A slide switch, 6.8 mm deep, 12.7 long and 6.6 high, sits in a pocket behind a robot's side wall with its knob through a window, and needs something to keep it from rising or being pushed inboard by a finger, say 10 N. From the switch's centre, the pocket's rim lies 3.5 mm up, with an M2 pilot 1.1 mm outward and 9.4 mm toward the nose. Behind the switch, from 3.3 to 5.6 mm inboard, the pocket's floor has a slot 10.4 mm long and 3.4 mm deep, centred 1 mm tailward; three solder lugs rise 2.2 mm inboard of the centre, 4 mm apart, with 1 mm wires. A motor's flat side stands 5.1 mm inboard of the centre, and ends 4.5 mm to the nose side of it. Fifty a year.

One screw has to stop two movements. A 2 mm plate over the pocket stops the switch rising, and a leg down behind it takes the finger's push.

The plate is a fork, open toward the tail, with a 2 mm gap for the lugs and their wires. It can therefore go on after the wires are soldered.

The leg is 10 mm wide and 2 mm thick and stands 3 mm deep in the floor's slot. A push 3.3 mm above that floor bends it with at most 33 N mm, or 5 MPa. Its top leans on the fork's inner prong with 10 x 3.3 / 7.8 = 4.2 N, which makes up to 38 MPa at the 1.6 mm wide root, with the knob at its tail end: the weak spot, to be tested.

I print it solid in PETG on its back with the leg upward, which needs no support. The layers then lie across the leg, but 5 MPa is little for their bond.

The part in CadQuery (millimetres):

```python
"""Switch keeper: a fork over the switch, round its lugs, and a leg that shuts the pocket behind it.

The plate lies on z = 0, the pocket's rim; the switch's centre is at x = -18.8, y = 27, z = -3.5, with +x inboard and +y toward the tail.
SWITCH_AT, SWITCH_FOOT_Z and KEEPER_Z count their heights from the ground instead.
"""

import cadquery as cq

PLAY, CLOSE_PLAY = 0.2, 0.1
LEAD_IN = 0.3
SMALL_R = 1
CLEAR_D = 2.3
RIB_T = 1.6
SWITCH_AT = cq.Vector(-18.8, 27, 13)
SWITCH_D = 6.8
SWITCH_H = 6.6
SWITCH_LUG_X = 2.2
SWITCH_LUG_PITCH = 4
SWITCH_BACK_X = SWITCH_AT.x + SWITCH_D / 2
SWITCH_FOOT_Z = SWITCH_AT.z - SWITCH_H / 2
KEEPER_SCREW, KEEPER_W, KEEPER_T, KEEPER_INNER_X = (-19.9, 17.6), 4.8, 2, -14
LEG_YS, LEG_SUNK = (23, 33), 3  # the keeper's leg behind the switch
KEEPER_Z = SWITCH_AT.z + SWITCH_H / 2 + PLAY
PH = {"pitch": 2, "ends": 3.9, "back": -1.35, "mouth": 6.25, "mated": 8.25, "high": 4.8, "wall": 0.5, "pin": 0.5, "wire": 1}
WIRE_D = PH["wire"]


def level(z):
    return cq.Workplane("XY", origin=(0, 0, z))


def between(x0, x1, y0, y1, z=0):
    """A rectangle between these limits, at height z."""
    return level(z).moveTo((x0 + x1) / 2, (y0 + y1) / 2).rect(abs(x1 - x0), abs(y1 - y0))


outer_x, lug_x, leg_x = KEEPER_SCREW[0] - KEEPER_W / 2, SWITCH_AT.x + SWITCH_LUG_X, SWITCH_BACK_X + CLOSE_PLAY

plate = (
    between(outer_x, KEEPER_INNER_X, KEEPER_SCREW[1] - KEEPER_W / 2, LEG_YS[1])
    .extrude(KEEPER_T)
    .edges("|Z and <X")
    .fillet(SMALL_R)
)
slot = between(lug_x - WIRE_D, lug_x + WIRE_D, SWITCH_AT.y - SWITCH_LUG_PITCH - RIB_T, LEG_YS[1]).extrude(KEEPER_T)
screw_hole = level(0).pushPoints([KEEPER_SCREW]).circle(CLEAR_D / 2).extrude(KEEPER_T)
leg = between(leg_x, leg_x + KEEPER_T, *LEG_YS, z=KEEPER_T).extrude(SWITCH_FOOT_Z - LEG_SUNK - KEEPER_Z - KEEPER_T)

keeper = plate.cut(slot).cut(screw_hole).union(leg).faces("<Z").edges().chamfer(LEAD_IN)

result = keeper
```
